A GPS module and a video antenna ride behind the body of a quadcopter, and this part carries both. Measure x forward from the frame's centre and height from the floor plate.

- It is held by two smooth 5 mm columns at x -106, y ±15.5, which stand 28 mm tall between floor and top plate. It goes on from above before the top plate, without screws.
- The top plate ends at x -121; the module must sit behind it, facing up.
- The module is 25 mm square, give or take 0.2 mm, and its lead runs forward into the body.
- The antenna stalk is 3.5 to 3.9 mm thick and must lean back. Its lead enters the body too. A thin whip antenna runs below the stalk, parallel to it.
- Two thin receiver antenna leads need a way out.
- It must stay within 25 mm either side of the centreline, well clear of the propeller tips, which pass at about 56 mm.
- 300 a year, with vibration and weather.

Columns, module and antenna stalk are all gripped by spring, so the shape must flex there. PA12, powder printed, allows that with 0.8 mm slits and no mould.

Two sleeves as long as the columns, slit down the front, slide over them. They are drilled to 4.9 mm after printing, 0.1 mm under the column, because the print alone would not set that grip closely enough. The program draws the bores as printed, at 4.5 mm. A print can come out 0.3 mm wide: a bore drawn at 4.9 mm would then measure 5.2 mm, which would leave the drill nothing to cut and the sleeves loose. From 4.5 mm it comes to 4.8 mm at most, and the drill still cuts. The plates above and below stop them from sliding.

The tray is 25.4 mm square inside. A slit frees its rear wall from the floor, and a pad on that wall presses a 25 mm module by 0.5 mm. A groove underneath takes a cable tie as a second hold. The lead leaves through a window in the front.

The antenna tube leans back 45 degrees and is split into two jaws, with pads 3 mm apart that pinch the stalk. A smaller tube below it, with a 2 mm bore, guides the whip antenna. Two 6.5 mm ports pass the receiver's leads. All the grips are still to be tested.

CAD program (CadQuery, mm):

```python
"""Tail holder."""

import math

import cadquery as cq

COLUMN_H = 28
LEAD_IN = 0.3  # at the foot of each sleeve's bore
COLUMN_Y = 15.5
COLUMN_X = (36.5, -39, -106)
TOP_HALF = 21
SLEEVE_D, SLEEVE_BORE = 8.4, 4.9  # the bores are drilled after printing, 0.1 under the columns
SLEEVE_PRINTED = 4.5  # the bores as printed: even 0.3 wide, they leave the drill a cut
SLIT = 0.8
HOLDER_H = COLUMN_H - 0.3  # the hood; the sleeves are as long as the columns, so that both plates bear on them
SLOPE_TOP, SLOPE_FOOT, SLOPE_SWEEP = (-122, HOLDER_H), (-135.5, 8.5), 1.3
TRAY_W, TRAY_FLOOR, TRAY_LIP = 25.4, [(-160.2, 1.5), (-135, 4.7)], (-161.9, 14)  # for a GPS module 25 mm square
WEB_HALF, ROOM_HALF, HOLDER_WALL = TRAY_W / 2, 10.9, 2.6
TRAY_FRONT, BRIDGE_X = -131, -112.5
WEB_FOOT = [(TRAY_FRONT, SLOPE_FOOT[1]), (TRAY_FRONT, 5), (-126, 5), (-124, 1)]
ROOM = [(BRIDGE_X, HOLDER_H), (BRIDGE_X, 25.2), (-120.2, 25.2), (-130.5, 10.4), (-130.5, 0)]  # inside the hood
GUSSET = [(-119.5, HOLDER_H), (-123.5, 18), (-108, 5)]
TRAY_PLAN, TRAY_PLAN_R = [(-163, 13.9), (-135, 15.8), (TRAY_FRONT, 13.6)], 2
TRAY_SIDE = [(-161.3, 0), (TRAY_FRONT, 0), (TRAY_FRONT, 13), (-162.5, 8.7)]
TRAY_CORNER_R = 1.5
GPS_PAD_W, GPS_PAD = 6, [(-0.5, 1), (0.9, 2.4), (0.9, 4.5), (-0.5, 7)]  # the sprung rear wall presses the module 0.5 through this pad
TIE_X, TIE_W, TIE_DEPTH = -147, 3.2, 1.2  # a groove under the tray keeps a 2.5 cable tie round the module
LEAD_WINDOW, LEAD_WINDOW_R = (-139, 7, 7), 1  # rear end, width, height
RIB_W, RIB = 8.4, [SLOPE_TOP, (-123.8, HOLDER_H), (-135.3, 10.2), SLOPE_FOOT]
ANTENNA_TOP, ANTENNA_LEAN, ANTENNA_L, ANTENNA_D, ANTENNA_BORE = (-137.3, 33), 45, 17, 6.2, 4
JAW_L, JAW_PAD_W, JAW_PAD = 13.5, 2, [(2.3, 0), (1.5, 1.4), (1.5, 2), (2.3, 3.4)]  # the split tube pinches a stalk of 3.5 to 3.9
COLLAR_D, COLLAR_L = 6.8, 4
WHIP_DROP, WHIP_BACK, WHIP_D, WHIP_BORE = 5, 8.5, 4.4, 2
PORT_D, PORT_Y, PORT_DOWN = 6.5, 7.8, 9  # ports for the receiver's antenna leads


def both_sides(half):
    """The corners of a left half, followed by their mirror images."""
    return half + [(x, -y) for x, y in reversed(half)]


def prism(corners, half, plane="XZ"):
    """A prism through corners (x, y), reaching half its width to each side of the plane."""
    return cq.Workplane(plane).polyline(corners).close().extrude(half, both=True)


def rod(plane, diameter, length):
    return cq.Workplane(plane).circle(diameter / 2).extrude(length)


column_x = COLUMN_X[2]
TAIL_COLUMNS = [(column_x, COLUMN_Y), (column_x, -COLUMN_Y)]

top, foot, tray_rear, tray_front = (cq.Vector(x, 0, z) for x, z in (SLOPE_TOP, SLOPE_FOOT, *TRAY_FLOOR))
down = (foot - top).normalized()
lean = math.radians(ANTENNA_LEAN)
across = cq.Vector(0, 1, 0)
mouth = cq.Plane((ANTENNA_TOP[0], 0, ANTENNA_TOP[1]), across, (math.sin(lean), 0, -math.cos(lean)))
whip = cq.Plane(mouth.toWorldCoords((0, -WHIP_DROP, WHIP_BACK)), across, mouth.zDir)
jaws = cq.Plane(mouth.origin, across, mouth.yDir * -1)
ports = cq.Plane(top + down * PORT_DOWN, across, (down.z, 0, -down.x))
slope = cq.Plane(ports.origin, across, down)
tray = cq.Plane(tray_rear, tray_front - tray_rear, (0, -1, 0))

# GPS tray, its floor tilted back
tray_plan = (
    cq.Workplane("XY")
    .polyline(both_sides(TRAY_PLAN))
    .close()
    .extrude(HOLDER_H)
    .edges("<Y or >Y")
    .fillet(TRAY_PLAN_R)
)
holder = (
    prism(TRAY_SIDE, TOP_HALF)
    .intersect(tray_plan)
    .faces("<X")
    .edges("not |Y")
    .fillet(TRAY_CORNER_R)
)
holder = holder.cut(prism([*TRAY_FLOOR, SLOPE_FOOT, SLOPE_TOP, TRAY_LIP], TRAY_W / 2))
rear_slit = (  # frees the rear wall from the floor
    cq.Workplane(tray)
    .center(SLIT / 2, 0)
    .rect(SLIT, 2 * HOLDER_WALL)
    .extrude(TRAY_W / 2, both=True)
)
holder = (
    holder.cut(rear_slit)
    .union(prism(GPS_PAD, GPS_PAD_W / 2, tray))
    .cut(cq.Workplane("XY", origin=(TIE_X, 0, 0)).box(TIE_W, 2 * TOP_HALF, 2 * TIE_DEPTH))
)

# Hood, its back swept away on each side of the rib, and its gussets
holder = holder.union(
    prism([(column_x, HOLDER_H), SLOPE_TOP, SLOPE_FOOT, *WEB_FOOT, (column_x, WEB_FOOT[-1][1])], WEB_HALF)
)
for side in (1, -1):
    sweep_back = [(side * RIB_W / 2, 0), (side * WEB_HALF, -SLOPE_SWEEP), (side * WEB_HALF, SLOPE_SWEEP)]
    holder = holder.cut(prism(sweep_back, (foot - ports.origin).Length + HOLDER_WALL, slope))
holder = holder.union(
    prism([(column_x, HOLDER_H), *GUSSET, (column_x, GUSSET[-1][1])], COLUMN_Y)
).union(prism(RIB, RIB_W / 2))

# Antenna tubes, split into two jaws
holder = (
    holder.union(rod(mouth, ANTENNA_D, ANTENNA_L))
    .union(rod(mouth, COLLAR_D, COLLAR_L))
    .union(rod(whip, WHIP_D, ANTENNA_L - WHIP_BACK))
    .cut(prism([*ROOM, (column_x, 0), (column_x, HOLDER_H)], ROOM_HALF))
)
for plane, bore in ((mouth, ANTENNA_BORE), (whip, WHIP_BORE)):
    holder = holder.cut(rod(plane, bore, ANTENNA_L + 2 * HOLDER_WALL))
for side in (1, -1):
    holder = holder.union(prism([(side * y, deep) for y, deep in JAW_PAD], JAW_PAD_W / 2, jaws))
jaw_slit = (  # the slit ends round, at the jaws' root
    cq.Workplane(jaws)
    .slot2D(2 * JAW_L, SLIT, 90)
    .extrude(WHIP_DROP + WHIP_D / 2 + SLIT, both=True)
)
port_holes = (
    cq.Workplane(ports)
    .pushPoints([(PORT_Y, 0), (-PORT_Y, 0)])
    .circle(PORT_D / 2)
    .extrude(2 * HOLDER_WALL, both=True)
)
holder = holder.cut(jaw_slit).cut(port_holes)

# Window for the GPS lead
window = (
    cq.Workplane("YZ", origin=(LEAD_WINDOW[0], 0, 0))
    .rect(LEAD_WINDOW[1], 2 * LEAD_WINDOW[2])
    .extrude(BRIDGE_X - LEAD_WINDOW[0])
    .edges("|X")
    .fillet(LEAD_WINDOW_R)
)
holder = holder.cut(window)

# Sleeves, slit down the front, which spring onto the rear columns
sleeves = cq.Workplane("XY").pushPoints(TAIL_COLUMNS).circle(SLEEVE_D / 2).extrude(COLUMN_H)
sleeve_slits = (
    cq.Workplane("XY")
    .pushPoints(TAIL_COLUMNS)
    .box(SLEEVE_D, SLIT, COLUMN_H, centered=(False, True, False))
)
result = (
    holder.union(sleeves)
    .copyWorkplane(cq.Workplane("XY").workplane(invert=True))
    .pushPoints(TAIL_COLUMNS)
    .cskHole(SLEEVE_PRINTED, SLEEVE_BORE + 2 * LEAD_IN, 90)
    .cut(sleeve_slits)
)
```
